In a robot's wrist joint this part holds the fast input shaft (6400 rpm) and keeps gear and forearm on one axis. From the wrist's mid-plane outward it meets the gear's face at 43 mm, which has a 45.04 mm recess 2 mm deep and twelve M3 threads on a 52 mm circle; the forearm's wall from 43 to 50.5 mm, with a 45.04 mm bore and a 59 mm spot face; and the pulley's hub at 56 mm. The 8 mm shaft has a shoulder at 41.5 mm and runs in two 8 × 16 × 5 ball bearings with an 8 × 12 × 3 grease seal between them; the belt pulls with 45 N, centred at 61 mm, and 400 are needed a year.

Gear, shaft and forearm have to share an axis, so I cut all their seats on one turned piece of 6061-T6. Its 45 mm outside fills the forearm's bore and runs on 1.5 mm into the gear's recess, which centres both.

The bearings take the full length from the shaft's shoulder to the pulley: 41.5 to 46.5 mm and 51 to 56 mm. Their centres are 9.5 mm apart and the belt pulls 7.5 mm outside the outer one, which carries 45 × 17 / 9.5 = 80 N. Between them the bore narrows to 12 mm. That seats the seal and gives each bearing a shoulder 2 mm high.

A 58 mm flange, 3 mm thick, lies in the spot face. Twelve M3 screws pass through it and the forearm's wall into the gear. Outside the flange a 24 mm nose carries the second bearing up to the pulley.

CAD program (CadQuery, mm):

```python
"""J5 bush."""

import cadquery as cq

K7 = -0.01
LEAD = 0.5  # lead-in chamfer
CLEARANCE = {3: 3.4, 4: 4.5, 5: 5.5, 6: 6.6, 8: 9}

INNER_PCD = 52
INNER_SCREWS = 12
SEAL = (8, 12, 3)
FORE_FLOOR = 50.5
J5_FACE_Y = 43
J5_PULLEY_Y = 56.5
J5_BORE = 45
J5_BEARING_Y = (J5_FACE_Y - 1.5, J5_PULLEY_Y - 5.5)

start, end = J5_BEARING_Y[0], J5_BEARING_Y[1] + 5
flange_top = FORE_FLOOR + 3
spigot_r, flange_r, neck_r = J5_BORE / 2, 58 / 2, 24 / 2
bearing_r, seal_r = (16 + K7) / 2, SEAL[1] / 2

# Profile (r, z). Edges that lead into a fit are chamfered.
outside = [
    (spigot_r - LEAD, start),
    (spigot_r, start + LEAD),
    (spigot_r, FORE_FLOOR),
    (flange_r - LEAD, FORE_FLOOR),
    (flange_r, FORE_FLOOR + LEAD),
    (flange_r, flange_top - LEAD),
    (flange_r - LEAD, flange_top),
    (neck_r, flange_top),
    (neck_r, end - LEAD),
    (neck_r - LEAD, end),
]
bore = [
    (bearing_r + LEAD, start),
    (bearing_r, start + LEAD),
    (bearing_r, start + 5),
    (seal_r + LEAD, start + 5),
    (seal_r, start + 5 + LEAD),
    (seal_r, J5_BEARING_Y[1] - LEAD),
    (seal_r + LEAD, J5_BEARING_Y[1]),
    (bearing_r, J5_BEARING_Y[1]),
    (bearing_r, end - LEAD),
    (bearing_r + LEAD, end),
]

bush = (
    cq.Workplane("XZ")
    .polyline(outside + bore[::-1])
    .close()
    .revolve(360, (0, 0, 0), (0, 1, 0))
)

screw_holes = (
    cq.Workplane("XY", origin=(0, 0, flange_top + 0.01))
    .polarArray(INNER_PCD / 2, 0, 360, INNER_SCREWS)
    .circle(CLEARANCE[3] / 2)
    .extrude(-3.01)
)

result = bush.cut(screw_holes)
```
